This part joins the case of a robot's swing reducer to the turret above it, and turns with both. Heights count from the seat of the reducer's flange, upward.

The flange is 250 mm across and lies below the seat, held by fourteen M10 screws on 233 mm, put in from below. The reducer's 200 mm body rises 27 mm above the seat, and the turret must still centre on at least 4 mm of it. The turret takes sixteen M10 screws on 326 mm, also from below, and needs a grease-tight joint and a fixed angle. The fixed base has its deck 42 mm below the seat and a wall at radius 180; nothing may touch either. A 6 mm pin from the rear, 8 mm above the seat, sets the joint's zero.

Loads: 4,000 N m of tilt and 2,450 N m of twist. Quantity: 300 a year.

Two screw circles face the same way, so the section is a step: a 22 mm web over the reducer's flange, and a deeper rim outside it for the turret's screws. The web leaves 5 mm of the reducer's body for the turret's pilot. Tilt puts at most 4 x 4,000 / (14 x 0.233) = 4.9 kN on a reducer screw, light work for M10.

Grey iron, sand-cast, suits this thick, clamped ring. It is drilled in a jig and milled from both sides.

The outside is 350 mm, 5 mm clear of the base's wall. The rim ends 30 mm below the seat. Its screw heads are sunk by half, and pass 7 mm over the deck.

A groove on top, 1.5 mm deep, takes an O-ring. One 8 mm pin hole on the screw circle clocks the ring to the turret, because the body already centres both. Four shallow 16 mm sinks on top make room for the screws that hold the casting on the mill.

The part in build123d (millimetres):

```python
"""Turret ring. z = 0 is the floor under the robot; the seat of the reducer's flange lies at z = 170. The rear is -x, and J1 is the swing axis."""

import functools
import math
from typing import NamedTuple
from build123d import *

class Holes(NamedTuple):
    """Holes made from the side `way`, from a face at `at`. kind: drill, ream, tap, or sink (flat bottom). over: metal above that face.
    swing: the angle and the centre about which they are turned in plan."""
    way: str
    at: float
    spots: list
    d: float
    depth: float
    kind: str = "drill"
    through: bool = False
    over: float = 0
    fine: float = 0
    swing: tuple = (0, (0, 0))

    @property
    def pitch(self):
        return self.fine or SCREW_SIZES[self.d].pitch

    @property
    def drilled(self):
        return self.depth + (3 * self.pitch if self.kind == "tap" and not self.through else 0)

    @property
    def places(self):
        angle, centre = self.swing
        return [Pos(centre) * Rot(0, 0, angle) * facing(self.way, self.at, spot).location for spot in self.spots]


class Seat(NamedTuple):
    """A round bore or face, cut from the side `way` between the levels top and floor. lead: chamfer at its mouth. island: what stays in its middle."""
    way: str
    spot: tuple
    d: float
    top: float
    floor: float
    lead: float = 0
    island: float = 0


class Flat(NamedTuple):
    """A face or pocket with an outline of (a, b, radius) corners, cut from the side `way` between the levels top and floor."""
    way: str
    corners: list
    top: float
    floor: float


class Stop(NamedTuple):
    """A rubber buffer on a cast lug, seen in plan. What it meets lies on the ray from `centre` at `angle`, and reaches `half` toward the lug; side: 1 if that is anticlockwise.
    span: where the lug's face starts and ends along the ray. z: the buffer's height."""
    centre: tuple
    angle: float
    side: int
    half: float
    span: tuple
    z: float

    def spot(self, along, behind, radius=0):
        """The corner that lies so far behind the lug's machined face."""
        return swung([(along, self.side * (self.half + BUFFER[1] + behind), radius)], self.angle, self.centre)[0]

    def face(self, way, top):
        start, end = self.span[0] - 4, self.span[1] + 4
        return Flat(way, [self.spot(start, 0), self.spot(end, 0), self.spot(end, -8), self.spot(start, -8)], top, self.z + (BUFFER[0] / 2 + 1.5) * (-1 if way == "+Z" else 1))

    @property
    def tap(self):
        return Holes("-Y" if self.side > 0 else "+Y", self.side * (self.half + BUFFER[1]), [(sum(self.span) / 2, self.z)], BUFFER_STUD[0], BUFFER_STUD[1] + 2, "tap", swing=(self.angle, self.centre))


class Screw(NamedTuple):
    pitch: float
    head: float
    key: float
    hole: float
    sink: float


class Cycloidal(NamedTuple):
    """Cycloidal reducer: z = 0 is the seat of the case's flange, the output face lies at z = face, the case ends at z = -back. port: the grease hole."""
    od: float
    flange: float
    body: float
    back: float
    face: float
    output: float
    input: float
    case_spots: list
    case_screw: float
    output_spots: list
    output_screw: float
    port: tuple
    ratio: float
    kg: float
    rating: str
    dowel_spots: list = ()
    dowel: float = 0


def polar(radius, angle, centre=(0, 0)):
    return centre[0] + radius * math.cos(math.radians(angle)), centre[1] + radius * math.sin(math.radians(angle))


def circle_of(pcd, count, start=0, centre=(0, 0)):
    return [polar(pcd / 2, start + 360 * k / count, centre) for k in range(count)]


def one_of(holes, k):
    return holes._replace(spots=[holes.spots[k]])


def collar_seat(holes):
    """The counterbore for a diamond pin's collar, in the last of a set of holes."""
    return one_of(holes, -1)._replace(d=holes.d + COLLAR_SEAT[0], depth=COLLAR_SEAT[1], kind="sink")


def swung(corners, angle, centre=(0, 0)):
    return [(*polar(math.hypot(a, b), math.degrees(math.atan2(b, a)) + angle, centre), *rest) for a, b, *rest in corners]


def lug_between(first, second):
    """The cast outline of a lug with a buffer at each end; the second lies anticlockwise of the first."""
    return [first.spot(along, -LUG_STOCK, 3) for along in first.span] + [second.spot(along, -LUG_STOCK, 3) for along in second.span[::-1]]


J1_RANGE = (-155, 155)
OVERRUN = 2  # degrees from the end of a range to its buffer
ZERO_PIN = 6  # one pin sets the zero of each axis: it goes through a reamed hole in one link into the next
CENTRE = (0, 0)
STOCK = 3  # on the machined faces of castings
WIDE_PLAY = 0.05  # more play in a pilot that is too large for the boring head and is milled round
DRILL_POINT = 118
SCREW_SIZES = {3: Screw(0.5, 5.5, 2.5, 3.4, 6.5), 4: Screw(0.7, 7, 3, 4.5, 8), 5: Screw(0.8, 8.5, 4, 5.5, 10), 6: Screw(1, 10, 5, 6.6, 11),
               8: Screw(1.25, 13, 6, 9, 15), 10: Screw(1.5, 16, 8, 11, 18), 12: Screw(1.75, 18, 10, 13.5, 20)}  # ISO 4762, ISO 273
J1_REDUCER = Cycloidal(250, 22, 200, 27, 46, 180, 71, circle_of(233, 14), 10, circle_of(142, 9, 20), 12, (85, 0), 36.75, 19.5, "hollow cycloidal reducer, 980 N m")
CORD_CHAMFER = 2.75
BUFFER, BUFFER_STUD, LUG_STOCK = (25, 20), (6, 12), 2  # diameter and length of a hard stop's rubber, and of its stud; stock on its lug
COLLAR_SEAT = (4, 2)
J1_FACE = 124  # the J1 reducer's output face
BASE_STOPS = [Stop(CENTRE, side * (J1_RANGE[1] + OVERRUN), side, 15, (188, 227), 178) for side in (1, -1)]  # rubber stops on the base, which end the turret's swing; the zero pin lies at their height
BASE_LUG = lug_between(*BASE_STOPS)
BASE_ZERO_HOLE = Holes("-X", BASE_LUG[1][0] - 1, [(0, BASE_STOPS[0].z)], ZERO_PIN, BASE_LUG[0][0] - BASE_LUG[1][0] + 2, "ream", True)
RING_OD, RING_UNDER, RING_TOP = 350, 140, 192
RING_HOLLOW = (131, 152)  # radii of the cast hollow round the reducer, at its floor and its mouth
J1_SEAT = J1_FACE + J1_REDUCER.face
RING_PCD = 326
RING_SPOTS = circle_of(RING_PCD, 16, 11.25)
RING_UNDER_FACE = Seat("-Z", CENTRE, RING_OD + 16, RING_UNDER - STOCK, RING_UNDER)
RING_RECESS = Seat("-Z", CENTRE, J1_REDUCER.od + 6, J1_SEAT - STOCK, J1_SEAT)
RING_BORE = Seat("-Z", CENTRE, J1_REDUCER.body + WIDE_PLAY, J1_SEAT, RING_TOP + STOCK + 1, CORD_CHAMFER)
RING_TOP_FACE = Seat("+Z", CENTRE, RING_OD + 16, RING_TOP + STOCK, RING_TOP)
RING_RIM = Seat("+Z", CENTRE, RING_OD + 16, RING_TOP, RING_UNDER, island=RING_OD)
RING_GROOVE = Seat("+Z", CENTRE, 305, RING_TOP, RING_TOP - 1.5, island=299)
RING_HOLES = Holes("-Z", RING_UNDER, RING_SPOTS, 11, RING_TOP - RING_UNDER + STOCK, through=True)
RING_SINKS = Holes("-Z", RING_UNDER, RING_SPOTS, SCREW_SIZES[10].sink, 5, "sink")  # the heads pass 7 over the cast deck
RING_DOWEL_HOLE = Holes("+Z", RING_TOP, circle_of(RING_PCD, 1, 90), 8, 11, "ream")  # its pin clocks the ring, and its zero hole, to the turret
RING_TAPS = Holes("-Z", J1_SEAT, J1_REDUCER.case_spots, 10, RING_TOP - J1_SEAT + STOCK, "tap", True)
RING_ZERO_HOLE = Holes("-X", -RING_OD / 2, BASE_ZERO_HOLE.spots, ZERO_PIN, 12, "ream")
RING_CLAMPS = Holes("+Z", RING_TOP, [RING_TAPS.spots[k] for k in (0, 4, 7, 11)], 16, 5)  # sunk for the screws that hold it on the mill
WAYS = {sign + name: Vector(*way) * (1 if sign == "+" else -1) for name, way in (("X", (1, 0, 0)), ("Y", (0, 1, 0)), ("Z", (0, 0, 1))) for sign in "+-"}


def across(axis, at):
    """The plane square to an axis, whose sketch coordinates are the two others: (y, z), (x, z) or (x, y)."""
    return {"X": Plane.YZ.offset(at), "Y": Plane.XZ.offset(-at), "Z": Plane.XY.offset(at)}[axis[-1]]


def facing(way, at, spot=CENTRE):
    """The plane at a spot that looks along `way`."""
    plane = across(way, at)
    return Plane(plane.from_local_coords(tuple(spot)), plane.x_dir, WAYS[way])


def inset_corners(corners, inset):
    """Corners, given anticlockwise, with every edge moved in by inset (one number, or one for the edge after each corner)."""
    insets = inset if isinstance(inset, list) else [inset] * len(corners)
    points = [Vector(a, b) for a, b, _ in corners]
    ways = [(q - p).normalized() for p, q in zip(points, points[1:] + points[:1])]
    moved = []
    for k, (_, _, radius) in enumerate(corners):
        turn = ways[k - 1].cross(ways[k]).Z
        point = points[k] + (ways[k] * insets[k - 1] - ways[k - 1] * insets[k]) / turn
        moved.append((point.X, point.Y, radius and max(radius - math.copysign(1, turn) * (insets[k - 1] + insets[k]) / 2, 1)))
    return moved


def contour(corners, inset=0):
    """A polygon with rounded corners."""
    corners = inset_corners(corners, inset) if inset else corners
    points, bends, edges = [Vector(a, b) for a, b, _ in corners], [], []
    for k, (point, (_, _, radius)) in enumerate(zip(points, corners)):
        back, on = (points[k - 1] - point).normalized(), (points[(k + 1) % len(points)] - point).normalized()
        half = math.radians(back.get_angle(on)) / 2
        leg = radius / math.tan(half)
        bends.append((point + back * leg, radius and point + (back + on).normalized() * (radius / math.sin(half) - radius), point + on * leg))
    for (start, middle, end), following, (_, _, radius) in zip(bends, bends[1:] + bends[:1], corners):
        if radius:
            edges.append(Edge.make_three_point_arc(start, middle, end))
        if (end - following[0]).length > 1e-6:
            edges.append(Edge.make_line(end, following[0]))
    return Face(Wire(edges))


def prism(axis, corners, start, end, mode=Mode.ADD, shape=contour):
    return extrude(across(axis, start) * shape(corners), end - start, dir=WAYS["+" + axis[-1]], mode=mode)


def turned(profile, plane=Plane.XY, mode=Mode.ADD):
    """Revolves (radius, height) or (radius, height, fillet) points about the plane's normal."""
    section = Plane.XZ * contour([(*point, 0)[:3] for point in profile])
    return revolve(plane * section, Axis(plane.origin, plane.z_dir), mode=mode)


def cut(*features):
    """Machines Holes, Seats and Flats into the part that is being built."""
    for feature in features:
        if isinstance(feature, Flat):
            prism(feature.way, feature.corners, feature.floor, feature.top + (1 if feature.way[0] == "+" else -1), Mode.SUBTRACT)
        elif isinstance(feature, Seat):
            r, depth, lead = feature.d / 2, abs(feature.top - feature.floor), feature.lead
            mouth = [(r, -lead), (r + lead, 0), (r + lead, 0.5)] if lead else [(r, 0.5)]
            turned([(feature.island / 2, -depth), (r, -depth), *mouth, (feature.island / 2, 0.5)], facing(feature.way, feature.top, feature.spot), Mode.SUBTRACT)
        else:
            r, core = feature.d / 2, (feature.d - feature.pitch) / 2 if feature.drilled > feature.depth else 0
            floor = [(0, -feature.drilled), (core, -feature.drilled), (core, -feature.depth)] if core else [(0, -feature.depth)]
            tool = turned([*floor, (r, -feature.depth), (r, feature.over + 0.5), (0, feature.over + 0.5)], mode=Mode.PRIVATE)
            add([place * tool for place in feature.places], mode=Mode.SUBTRACT)


@functools.cache
def ring_body():
    with BuildPart() as body:
        low, high, rim = RING_UNDER - STOCK, RING_TOP + STOCK, RING_OD / 2 + STOCK
        bore = RING_BORE.d / 2 - STOCK
        turned([(rim - 1.2, low), (rim, high), (bore - 1, high), (bore, J1_SEAT - STOCK, 3), (RING_HOLLOW[0], J1_SEAT - STOCK, 4), (RING_HOLLOW[1], low)])
    return body.part


with BuildPart() as ring:
    add(ring_body())
    cut(RING_UNDER_FACE, RING_RECESS, RING_BORE, RING_HOLES, RING_SINKS, RING_TAPS, RING_TOP_FACE, RING_RIM, RING_GROOVE, RING_DOWEL_HOLE, collar_seat(RING_DOWEL_HOLE), RING_ZERO_HOLE)
    radius, depth = RING_CLAMPS.d / 2, RING_CLAMPS.depth
    point = radius / math.tan(math.radians(DRILL_POINT / 2))
    for spot in RING_CLAMPS.spots:
        turned([(0, -depth - point), (radius, -depth), (radius, 1), (0, 1)], facing("+Z", RING_TOP, spot), Mode.SUBTRACT)

result = ring.part
```
